In the gearbox of a walking toy, one compound gear runs free on a fixed 2 mm steel pin and passes the drive from an acetal pinion to an acetal output wheel, all of module 0.5 and greased. Along the pin, from the gearbox's seam, the driving pinion (10 teeth, shifted +0.35, centres 10 mm apart) lies from -4.6 to -1 mm and the output wheel (42 teeth, shifted -0.35, centres 13 mm apart) from -7.6 to -5.3; a wheel of 15.65 mm diameter on the driving pinion's axis fills -1.4 to 1, and the housing's bosses end at -8.4 and 2.2. The output wheel turns at 60 rpm and can take up to 0.07 N m before a clutch slips. Yearly need: 100,000.

The centre distances settle the teeth: 10 mm needs 30 against the driver's 10, and 13 mm needs 10 against the 42. The large wheel is shifted -0.35 and the small one +0.35, opposite to their partners, so the standard distances hold.

At the clutch's limit the small teeth carry 70 / 10.5 = 6.7 N. Over 2.3 mm of contact, with a form factor of 0.3, that is about 19 MPa, which nylon bears. Nylon also runs quietly against both acetal neighbours. Both gears are moulded as one piece.

The wheel is 2.5 mm wide and stays inside the driver's face. The pinion is 4.2 mm long and overlaps the output wheel at both ends. A plain hub runs on to +2 mm, so that the bosses hold the gear with 0.2 mm at each end. It is 4.1 mm thick, because the neighbouring wheel leaves only 2.17 mm beside the pin's centre. The bore is 2.12 mm.

The model, in CadQuery:

```python
"""Third gear."""

import math
import cadquery as cq

RIB_DRAFT = 0.5
MODULE, SHIFT, BACKLASH = 0.5, 0.35, 0.1
PINION_TEETH = 10
WHEEL_TEETH = 30
THIRD_PINION, THIRD_WHEEL, THIRD_HUB = (-8.2, -4), (-4.2, -1.7), (-2, 2)
GEAR_BORE = 2.12


def polar(radius, angle):
    return radius * math.cos(math.radians(angle)), radius * math.sin(math.radians(angle))


def teeth(count, shift, x0, x1):
    """An involute spur gear about x, with a tooth toward +y."""
    pitch, angle = MODULE * count / 2, math.radians(20)
    base, tip, root = pitch * math.cos(angle), pitch + MODULE * (1 + shift - 0.1 * (shift > 0)), pitch - MODULE * (1.2 - shift)
    middle = (root + 2 * tip) / 3

    def involute(r):
        a = math.acos(min(base / r, 1))
        return math.tan(a) - a

    def half(r):
        return math.degrees((math.pi / 2 + 2 * shift * math.tan(angle) - BACKLASH / 2 / MODULE) / count + involute(pitch) - involute(r))

    outline = cq.Workplane("YZ", origin=(x0, 0, 0)).moveTo(*polar(root, -half(root)))
    for k in range(count):
        a = 360 * k / count
        outline = (
            outline.threePointArc(polar(middle, a - half(middle)), polar(tip, a - half(tip)))
            .lineTo(*polar(tip, a + half(tip)))
            .threePointArc(polar(middle, a + half(middle)), polar(root, a + half(root)))
        )
        if k < count - 1:
            outline = outline.lineTo(*polar(root, 360 * (k + 1) / count - half(root)))
    return outline.close().extrude(x1 - x0)


hub = (
    cq.Workplane("YZ", origin=(THIRD_HUB[0], 0, 0))
    .circle(4.1 / 2)
    .extrude(THIRD_HUB[1] - THIRD_HUB[0], taper=RIB_DRAFT)
)

# A true bore for a pin, with a lead-in at the pinion end
r, d0, d1 = GEAR_BORE / 2, THIRD_HUB[1], THIRD_PINION[0]
bore = (
    cq.Workplane("XY")
    .polyline([(d0, 0), (d0, r), (d1 + 0.3, r), (d1 - 0.1, r + 0.4), (d1 - 0.1, 0)])
    .close()
    .revolve(360, (0, 0, 0), (1, 0, 0))
)

result = (
    teeth(WHEEL_TEETH, -SHIFT, *THIRD_WHEEL)
    .union(teeth(PINION_TEETH, SHIFT, *THIRD_PINION))
    .union(hub)
    .cut(bore)
)
```
